When the hand lets go of these ring pliers, this part must push the two handles apart. Datum: pivot axis, with the handles parallel; x runs along the tool's centre line, y across it, in mm.

- Handles: steel strips 2.66 thick in one plane, each with a 3 mm hole, at (26.5, 21) and (26.5, −21).
- Soft grips, 5.26 thick, cover the handles from x = 41.5, with inner edges at y = ±16.4. Nothing may rub on their faces.
- Each handle swings about the pivot, 12.4° outward and 7.8° inward.
- Push at x = 85: at least 1 N when fully apart, at most 5 N when fully squeezed.
- There is no post or pin between the handles to carry it.
- It can be fitted while the handles are still loose from each other.
- 10,000 squeezes, near fingers, in a damp workshop.
- 50,000 needed yearly, cheaply.

With nothing to sit on, the spring has to carry itself. I choose a torsion coil that floats on the centre line, with a leg to each handle ending in a Z-shaped hook through its hole. One leg passes in front of its handle and the other behind, 0.3 mm clear of the grip faces.

The wire is 1.6 mm spring steel, formed on a wire machine, nickel plated and baked. The coil is 11 mm outside with 3.4 turns, and clears the grips by about 0.9 mm at full squeeze. The free legs stand 44° wider than with the handles parallel, so the spring still pushes with 1.6 N when they are fully apart.

At full squeeze it is wound by 53.6°. At about 8.7 N·mm per degree that is 466 N·mm, or 3.5 N at the hand. The wire sees 32 × 466 / (π × 1.6³) = 1160 MPa, and about 1330 on the inside of the coil. Life is to be tested.

Hook bends have a 2.4 mm inside radius, and the wire ends are chamfered for the fingers.

CAD program (CadQuery, mm):

```python
"""Spring."""

from math import asin, atan2, degrees, hypot, sin, tan
import cadquery as cq

ARM_T = 2.66  # 12 gauge strip, cold-rolled to +-0.05
SPRING_HOLE_AT = (26.5, 21)
GRIP_WALL = 1.3
WIRE, COIL_D, COIL_X = 1.6, 11, 70.5
KINK_AT, KINK_R = (49, 11), 8
HOOK_R, HOOK_TAIL = 3.2, 7.5
END_CHAMFER = 0.25  # the hooks lie near the fingers
COIL_TURNS, COIL_PITCH = 3, 1.7  # whole turns
LEG_GAP, HOOK_GAP, HOOK_SEAT = 0.3, 0.9, 0.4  # the hook bears on the outer side of its hole
GRIP_T = ARM_T + 2 * GRIP_WALL
COIL_R = (COIL_D - WIRE) / 2
LEG_ANGLE = degrees(atan2(KINK_AT[1], COIL_X - KINK_AT[0]) - asin(COIL_R / hypot(COIL_X - KINK_AT[0], KINK_AT[1])))
COIL_SWEEP = 360 * COIL_TURNS + 180 - 2 * LEG_ANGLE
COIL_H = COIL_PITCH * COIL_SWEEP / 360
COIL_LEAN = cq.Location(
    (0, 0, 0), (1, 0, 0), -degrees(asin(((GRIP_T + WIRE) / 2 + LEG_GAP - COIL_H / 2) / KINK_AT[1]))
)
COIL_FOOT = COIL_LEAN * cq.Location((COIL_X, 0, -COIL_H / 2), (0, 0, 1), 90 - LEG_ANGLE)
KINK = cq.Vector((COIL_LEAN * cq.Location((*KINK_AT, -COIL_H / 2))).toTuple()[0])
HOOK_IN = cq.Vector(SPRING_HOLE_AT[0], SPRING_HOLE_AT[1] + HOOK_SEAT, KINK.z)
HOOK_OUT = cq.Vector(HOOK_IN.x, HOOK_IN.y, (ARM_T + WIRE) / 2 + HOOK_GAP)
TAIL = (HOOK_IN - KINK).normalized()
LEG = [
    cq.Vector((COIL_FOOT * cq.Location((COIL_R, 0, 0))).toTuple()[0]),
    KINK,
    HOOK_IN,
    HOOK_OUT,
    HOOK_OUT + TAIL * HOOK_TAIL,
]
LEG_RADII = [KINK_R, HOOK_R, HOOK_R]


def rounded_path(points, radii):
    """Straight runs through the points, with an arc at each inner corner."""
    edges = []
    start = points[0]
    for before, corner, after, radius in zip(points, points[1:], points[2:], radii):
        back = (before - corner).normalized()
        ahead = (after - corner).normalized()
        half = back.getAngle(ahead) / 2
        arc_start = corner + back * (radius / tan(half))
        arc_mid = corner + (back + ahead).normalized() * (radius / sin(half) - radius)
        arc_end = corner + ahead * (radius / tan(half))
        edges.append(cq.Edge.makeLine(start, arc_start))
        edges.append(cq.Edge.makeThreePointArc(arc_start, arc_mid, arc_end))
        start = arc_end
    edges.append(cq.Edge.makeLine(start, points[-1]))
    return cq.Workplane(obj=cq.Wire.assembleEdges(edges))


leg = rounded_path(LEG, LEG_RADII)
coil = cq.Workplane(obj=cq.Wire.makeHelix(COIL_PITCH, COIL_H, COIL_R, lefthand=True).moved(COIL_FOOT))
wire_plane = cq.Plane(origin=LEG[0], normal=LEG[1] - LEG[0])

rear = cq.Workplane(wire_plane).circle(WIRE / 2).sweep(leg, transition="transformed")
spring = (
    cq.Workplane(wire_plane)
    .circle(WIRE / 2)
    .sweep(coil, isFrenet=True, transition="transformed")
    .union(rear)
    .union(rear.rotate((0, 0, 0), (1, 0, 0), 180))
    .edges("<X")
    .chamfer(END_CHAMFER)
)

result = spring
```
